Two copper contact strips lie either side of a pair of busbar blades and need squeezing together, for decades and without adjustment. Each strip is 25 mm wide. With the blades in, their outer faces are 10.0 mm apart; empty, they close to 8.4 mm.

Two springs sit side by side on each pair, 16 mm between centres, with a 1.6 mm rib between them. Each should press with about 80 N at the middle of the strips' width, so that the contact doesn't tilt. They go on from one edge of the strips, and the insulator's floor is 3.0 mm beyond that edge. Neighbouring poles are 27 mm away and live at up to 690 V, so stay slim. The joint runs warm, near 90 °C. Yearly need: 96,000.

With only 3 mm beyond the strips' edge and a live pole alongside, a coil has no room. A U-shaped clip does: its base passes the edge and its two legs lie along the strips.

Hard 301 stainless strip, 0.8 × 13 mm, keeps its force at 90 °C and needs no plating. The 13 mm width leaves 3 mm between neighbours for the rib. The legs close by 5° to a rounded waist at the strips' mid-width, 14.6 mm from the base, so the push is central. Beyond the waist they flare by 25°, to ride over the strips' edges at assembly.

Each leg is formed 6° further in than it sits, about 1.5 mm at the waist. That gives an estimated 80 N, to be tested. The root then sees 80 × 14.6 / 1.39 = 840 MPa, which only spring-hard strip will bear. It is cut and formed on a multi-slide.

CAD program (FreeCAD, mm):

```python
"""Jaw spring."""

import FreeCAD as App
import Part
from FreeCAD import Vector
from math import cos, radians, sin, tan

BAR_T = 4
JAW_T = 1.8
JAW_R = 2
JAW_FLAT, JAW_CONTACT, JAW_SLOPE, JAW_FLARE = 16, 24, 9, 22  # from the joint's middle
CLIP_T = 0.8
CLIP_W = 13
CLIP_R = 3.2
CLIP_Y = 14.6
CLIP_SLOPE, CLIP_FLARE, CLIP_FLARE_L = 5, 25, 4.5
CLIP_BITE = 0.2


def slope(angle):
    return tan(radians(angle))


def crest(radius, before, after):
    """How far a rounded V stands back from its sharp corner."""
    return radius * (slope((before + after) / 2) * sin(radians(before)) - 1 + cos(radians(before)))


JAW_CORNER_X = (BAR_T + JAW_T) / 2 - crest(JAW_R + JAW_T / 2, JAW_SLOPE, JAW_FLARE)
JAW_FLAT_X = JAW_CORNER_X + (JAW_CONTACT - JAW_FLAT) * slope(JAW_SLOPE)
CLIP_WAIST = JAW_FLAT_X + (JAW_T + CLIP_T) / 2 - CLIP_BITE - crest(CLIP_R + CLIP_T / 2, CLIP_SLOPE, CLIP_FLARE)
CLIP_LEG = [(CLIP_WAIST + CLIP_FLARE_L * slope(CLIP_FLARE), -CLIP_FLARE_L), (CLIP_WAIST, 0), (CLIP_WAIST + CLIP_Y * slope(CLIP_SLOPE), CLIP_Y)]


def both_sides(points):
    """The right half of an outline, followed by its left half."""
    return [*points, *[(-x, y) for x, y in reversed(points)]]


def bent(points, thickness, radius):
    """The section of a sheet that is bent at each point, with that inside radius."""
    points = [Vector(x, y, 0) for x, y in points]
    ways = [(b - a).normalize() for a, b in zip(points, points[1:])]
    normals = [Vector(-way.y, way.x, 0) for way in ways]
    middle_r = radius + thickness / 2

    # Points along the sheet's middle, each with its normal: three for every bend
    path = [(points[0], normals[0])]
    for i, corner in enumerate(points[1:-1]):
        before, after = ways[i], ways[i + 1]
        half_turn = before.getAngle(after) / 2
        setback = middle_r * tan(half_turn)
        inward = (after - before).normalize()
        path += [
            (corner - before * setback, normals[i]),
            (corner + inward * (middle_r / cos(half_turn) - middle_r), (normals[i] + normals[i + 1]).normalize()),
            (corner + after * setback, normals[i + 1]),
        ]
    path.append((points[-1], normals[-1]))

    # Up the left side, across the end, back down the right side and across the start
    left = [point + normal * (thickness / 2) for point, normal in path]
    right = [point - normal * (thickness / 2) for point, normal in reversed(path)]
    edges = []
    for side, across in ((left, right[0]), (right, left[0])):
        for i in range(1, len(side) - 1, 3):
            edges.append(Part.makeLine(side[i - 1], side[i]))
            edges.append(Part.Arc(side[i], side[i + 1], side[i + 2]).toShape())
        edges.append(Part.makeLine(side[-2], side[-1]))
        edges.append(Part.makeLine(side[-1], across))
    return Part.Face(Part.Wire(edges))


# U-shaped clip over a pair of jaws
# Drawn as it sits with both blades in, but with each leg CLIP_BITE further in: the waist is 9.6 apart here, and 10.0 on the strips
# The 6 degrees of forming count from where the legs sit, not from this shape
section = bent(both_sides(CLIP_LEG), CLIP_T, CLIP_R)
spring = section.translated(Vector(0, 0, -CLIP_W / 2)).extrude(Vector(0, 0, CLIP_W))

result = spring
Part.show(result)
```
